This is the top of a lifting vehicle, the surface that carries a warehouse rack.

Datum: the turntable's axis and its top face.
- Turntable ring below: 392 mm across and 12 mm thick, with six M6 threads on a 280 mm circle, two of them on the vehicle's long axis.
- A rim of 124 mm diameter stands up in the middle and centres the part. A camera looks through it.
- A 5 mm rubber sheet will be bonded on top. The finished top may be at most 22 mm above the ring.
- Seen from above, it must stay within the vehicle's body: 1,060 × 708 mm, ends bowed to R800, corners R125.

Load: a 600 kg rack, which may bear only near the two ends of the part, 2.95 kN at each. It should sag less than 2 mm there. Mass at most 25 kg. Crews handle it by its edges at every service. 200 a year.

Stiffness against mass settles the material. I make the plate 920 × 640 mm, with R800 ends and R120 corners that follow the body and stay well inside it while the turntable is at home. Turned across, the plate's ends stand 106 mm beyond the body on each side, so the turntable must be back home before the vehicle drives without a rack.

From the ring's edge to the plate's end is 264 mm. With 2.95 kN at the end, a 15 mm aluminium plate sees about 780 N m on 24,000 mm³, or 32 MPa, and sags about 1.5 mm beyond the ring. That is with the plate held level at the ring's edge. The screws sit at least 56 mm further in, so the plate also bows up over the ring; unheld, this would lower the ends by another 3.2 mm. Give in the ring and its screws decides how much of that comes, so the 2 mm limit may well be missed, and is to be tested before the batch is cut. If it is missed, 17 mm plate, the most that the height allows, takes off nearly a third and weighs 25 kg. That can be enough only if the 15 mm plate sags less than 2.9 mm; above that, the ring below must be made stiffer as well. At 15 mm the plate weighs 22 kg. Its bonded rubber adds over 3 kg, so crews lift more than 25 kg, and two people must do it. Steel of the same stiffness would be about 10 mm thick and weigh 44 kg.

It is laser-cut from 6061-T6 sheet and needs no tool. With the rubber it stands 20 mm above the ring.

The middle hole is 124.5 mm, so the rim centres the plate with 0.25 mm all round. Six countersunk M6 screws hold it, with their heads flush with the plate. The rubber needs a 14 mm hole over each, so that a key reaches them at service. The outline and the hole are broken by 0.4 mm on both faces, because people lift the plate by its edge.

The model, in FreeCAD:

```python
"""Lift plate."""

import math
import FreeCAD as App
import Part
from FreeCAD import Vector

PLATE_OUTLINE = (460, 320, 800, 120)  # half length, half width, end radius, corner radius
PLATE_T = 15
PLATE_BOLT_R = 140
RIM_D = 124
EDGE_BREAK = 0.4  # on both faces, round the outline and the middle hole
CLEAR = {3: 3.4, 4: 4.5, 5: 5.5, 6: 6.6, 8: 9, 10: 11}  # ISO 273, medium


def polar(r, angle, centre=(0, 0)):
    return centre[0] + r * math.cos(math.radians(angle)), centre[1] + r * math.sin(math.radians(angle))


def ring(r, count, start=0, centre=(0, 0)):
    return [polar(r, start + 360 * k / count, centre) for k in range(count)]


def sunk(d, x, y):
    """A hole for an ISO 10642 head, at the given place."""
    head_r = 1.12 * d
    hole = Part.makeCylinder(CLEAR[d] / 2, PLATE_T + 2, Vector(x, y, -1))
    head = Part.makeCone(0, head_r, head_r, Vector(x, y, PLATE_T - head_r))
    return hole.fuse(head)


def handled_edges(plate):
    """The edges of a plate's outline and openings, on both faces."""
    return [e for e in plate.Edges if e.BoundBox.ZLength < 0.01]


PLATE_BOLTS = ring(PLATE_BOLT_R, 6)


def corner(half_l, half_w, nose_r, corner_r):
    """The centre of a corner's arc, and the angle at which the end's arc runs into it."""
    turn = math.asin((half_w - corner_r) / (nose_r - corner_r))
    return half_l - nose_r + (nose_r - corner_r) * math.cos(turn), half_w - corner_r, turn


def plan(half_l, half_w, nose_r, corner_r):
    """Straight sides, bowed ends and round corners, seen from above."""
    cx, cy, turn = corner(half_l, half_w, nose_r, corner_r)
    r = corner_r
    bx, by = cx + r * math.cos(turn), cy + r * math.sin(turn)
    mid = (turn + math.pi / 2) / 2
    mx, my = cx + r * math.cos(mid), cy + r * math.sin(mid)
    edges = [
        Part.Arc(Vector(bx, -by), Vector(half_l, 0), Vector(bx, by)),
        Part.Arc(Vector(bx, by), Vector(mx, my), Vector(cx, cy + r)),
        Part.LineSegment(Vector(cx, cy + r), Vector(-cx, cy + r)),
        Part.Arc(Vector(-cx, cy + r), Vector(-mx, my), Vector(-bx, by)),
        Part.Arc(Vector(-bx, by), Vector(-half_l, 0), Vector(-bx, -by)),
        Part.Arc(Vector(-bx, -by), Vector(-mx, -my), Vector(-cx, -cy - r)),
        Part.LineSegment(Vector(-cx, -cy - r), Vector(cx, -cy - r)),
        Part.Arc(Vector(cx, -cy - r), Vector(mx, -my), Vector(bx, -by)),
    ]
    return Part.Face(Part.Wire([e.toShape() for e in edges]))


plate = plan(*PLATE_OUTLINE).extrude(Vector(0, 0, PLATE_T))
plate = plate.cut(Part.makeCylinder((RIM_D + 0.5) / 2, PLATE_T + 2, Vector(0, 0, -1)))
plate = plate.makeChamfer(EDGE_BREAK, handled_edges(plate))
for x, y in PLATE_BOLTS:
    plate = plate.cut(sunk(6, x, y))

result = plate
Part.show(result)
```
